Inside an arm joint, the motor's rear needs a wall that holds the rotor's second bearing and carries the brake. Two joints use it: two a year.

Measure from the wall's front face, along the axis. The housing's mouth is 71.4 mm in bore and ends in a narrow step, bored 70.04, that this face meets. Two M3 set screws come in through the housing at 30 and 210 degrees, 3.5 mm back. The windings end 1 mm ahead of the face.

The bearing is a 6803, 17 x 26 x 5, pressed in from the front. The brake, 48 mm across, bears 7 mm back and has three M3 screws on a 41 mm circle, the first at 0 degrees, each reaching 4.4 mm in. It holds 0.6 N m and gives off 6 W, which must reach the housing. Motor leads in a 6.3 mm soft bush pass at radius 21, 95 degrees.

Bearing seat and rim have to share one axis, so the wall is turned, from 6061-T6, which also leads the brake's heat out to the housing.

The rim is 71.37 mm, 0.03 under the mouth: it slides in by hand and still centres the rotor. The seat is 25.99 mm, a light press for the 26 mm ring, and 5 mm deep. A 2 mm lip with a 23 mm bore stops the ring at the back. Together they fill the 7 mm between step and brake.

Three M3 threads go right through and give the brake's screws their full 4.4 mm. A 6 mm hole grips the leads' bush.

The housing's set screws press on the plain rim. The brake's 0.6 N m is only 0.6 / 0.0357 = 17 N there, which friction holds, so the rim needs no key.

The part in build123d (millimetres):

```python
"""Large end shield. Its front face is z = -77 and its back z = -84; angles run from x toward y, counter-clockwise as seen from the front."""

import math
from build123d import *

UP = Vector(0, 0, 1)
RIGHT = Vector(1, 0, 0)
BACK = Vector(0, 1, 0)
PITCH = {2: 0.4, 2.5: 0.45, 3: 0.5, 4: 0.7, 5: 0.8, 6: 1.0}
PRESS = 0.01  # M7: a bearing's seat is so much smaller than its outer ring
MOUTH_WALL = 6.3
SHIELD_AT = 77
SHIELD_END = 84
JOINT_BEARING = (17, 26, 5)
BRAKE_PCD = 41
LEAD_HOLE = (21, 95, 6)
MOTOR_70 = dict(stator=70, stack=18, winding=5, gap=51, rotor=40, ledge=1, motor_nm=1.25)  # stock frameless motors with their all-day torque; ledge: the housing's shoulder under the stack
LARGE = dict(word="Large", size=20, back=0, length=97, skin=94, band=44, case=78, spline=70, spline_w=7.5, pcd=62, cup=51, cup_l=21.3, boss=32, boss_bore=16, boss_pcd=24, boss_screws=8, ring=48, out=5, out_pcd=34,
             out_angles=(45, 90, 135, 225, 270, 315), motor=84, rear_pcd=77.7, rear_screws=12, way=52, rated=52, peak=107, brake_nm=0.6, **MOTOR_70)
MACHINED = []


def facing(x, y, z, normal=UP, across=None):
    """A plane at a point. Holes go into it, against its normal; across is its x."""
    return Plane((x, y, z), x_dir=across or (BACK if abs(normal.X) > 0.9 else RIGHT), z_dir=normal)


def ring_of(pcd, count, start=0):
    return [(pcd / 2 * math.cos(math.radians(start + 360 * k / count)), pcd / 2 * math.sin(math.radians(start + 360 * k / count))) for k in range(count)]


def spots(plane, points):
    return [plane.location * Pos(*point) for point in points]


def post(plane, d, h, points=((0, 0),), mode=Mode.ADD):
    """Round bosses standing on a plane; a negative height goes into it."""
    with Locations(*spots(plane, points)):
        Cylinder(d / 2, abs(h), align=(Align.CENTER, Align.CENTER, Align.MIN if h > 0 else Align.MAX), mode=mode)


def pocket(plane, d, depth, points=((0, 0),)):
    post(plane, d, -depth, points, Mode.SUBTRACT)


def drilled(plane, d, depth, points=((0, 0),), **more):
    pocket(plane, more.get("ream", d), depth, points)
    MACHINED.extend(dict(at=spot.position, along=-plane.z_dir, d=d, depth=depth, **more) for spot in spots(plane, points))


def tapped(plane, m, depth, points=((0, 0),), through=False):
    """Metric threads at their major diameter; a blind one has three pitches of core hole below it."""
    pocket(plane, m, depth, points)
    drilled(plane, round(m - PITCH[m], 2), depth + (0 if through else 3 * PITCH[m]), points, tap=m, tap_depth=depth, through=through)


def outline(points, r=0):
    """A polygon, its corners rounded."""
    with BuildSketch() as sketch:
        with BuildLine():
            Polyline(*points, close=True)
        make_face()
        if r:
            fillet(sketch.vertices(), r)
    return sketch.sketch if sketch.sketch.faces()[0].normal_at().Z > 0 else outline(points[::-1], r)


def turned(section):
    """A round body about z from its half section: (diameter, z), and a third number for a chamfer at that corner."""
    corners = [Vector(d / 2, z) for d, z, *_ in section]
    points = []
    for k, (corner, row) in enumerate(zip(corners, section)):
        points += [corner + (corners[j % len(corners)] - corner).normalized() * row[2] for j in (k - 1, k + 1)] if len(row) > 2 else [corner]
    revolve(Plane.XZ * outline(points), Axis.Z)


def shield_d(size):
    return mouth_d(size) - 0.03


def mouth_d(size):
    return size["motor"] - 2 * MOUTH_WALL


BRAKE_SCREWS = ring_of(BRAKE_PCD, 3)
LEAD_SPOT = ring_of(2 * LEAD_HOLE[0], 1, LEAD_HOLE[1])
size = LARGE

outside, seat, width = shield_d(size), JOINT_BEARING[1] - PRESS, JOINT_BEARING[2]
with BuildPart() as shield:
    turned([(seat, -SHIELD_AT, 0.3), (outside, -SHIELD_AT, 0.25), (outside, -SHIELD_END, 0.4), (23, -SHIELD_END), (23, -SHIELD_AT - width), (seat, -SHIELD_AT - width)])
    tapped(facing(0, 0, -SHIELD_AT), 3, SHIELD_END - SHIELD_AT, BRAKE_SCREWS, through=True)
    drilled(facing(0, 0, -SHIELD_AT), LEAD_HOLE[2], SHIELD_END - SHIELD_AT, LEAD_SPOT, through=True)

result = shield.part
```
